Each rotor of our cargo drone stands on an upright carbon post, 25 mm outside. Near the top, a milled hub, 40 mm across and bonded to the post, ties it to the frame's level tubes. When the rotor pulls, the post wants to slide up through that hub.

Design a seat on the post directly under the hub. It must set the hub's height while the hub is being bonded. If the hub's own bond ever lets go, it must take the whole thrust of the strongest rotor planned, 980 N. The hub's underside is flat and square to the post, and nothing else is near for 100 mm below it, save on one post of the six: there an 8 mm cable passes 25 mm below the hub, its near side 26 mm from the post's axis. The post must not be drilled or notched here. We need 60 a year.

With no drilling allowed, the seat is a plain ring bonded to the post. It is turned from 6061 bar, parted off and faced, so its upper face is square to its bore.

The bore is 25.2 mm, which leaves 0.1 mm of glue all round. At 30 mm long the ring has a bonded area of 3.14 x 25 x 30 = 2,360 mm2. The full 980 N then makes 0.4 MPa of shear, very little for a structural glue.

The outside is 32 mm. That gives the hub a ledge 2.9 mm wide all round and stays inside the hub's 40 mm, and 10 mm clear of the cable. The outer edges are broken by 0.5 mm.

The model, in FreeCAD:

```python
"""Hub collar. It stands on z = 0, and the hub's underside rests on its top, z = 30."""

import FreeCAD as App
import Part
from FreeCAD import Vector

POST_D = 25
BOND, LEAD_IN = 0.2, 0.5  # glue gap on the diameter, chamfer on the outer edges
HUB_COLLAR_D, HUB_COLLAR_H = 32, 30
d = HUB_COLLAR_D
bore = POST_D + BOND
height = HUB_COLLAR_H

ring = Part.makeCylinder(d / 2, height)
ring = ring.makeChamfer(LEAD_IN, [e for e in ring.Edges if isinstance(e.Curve, Part.Circle)])
ring = ring.cut(Part.makeCylinder(bore / 2, height + 2, Vector(0, 0, -1)))

result = ring
Part.show(result)
```
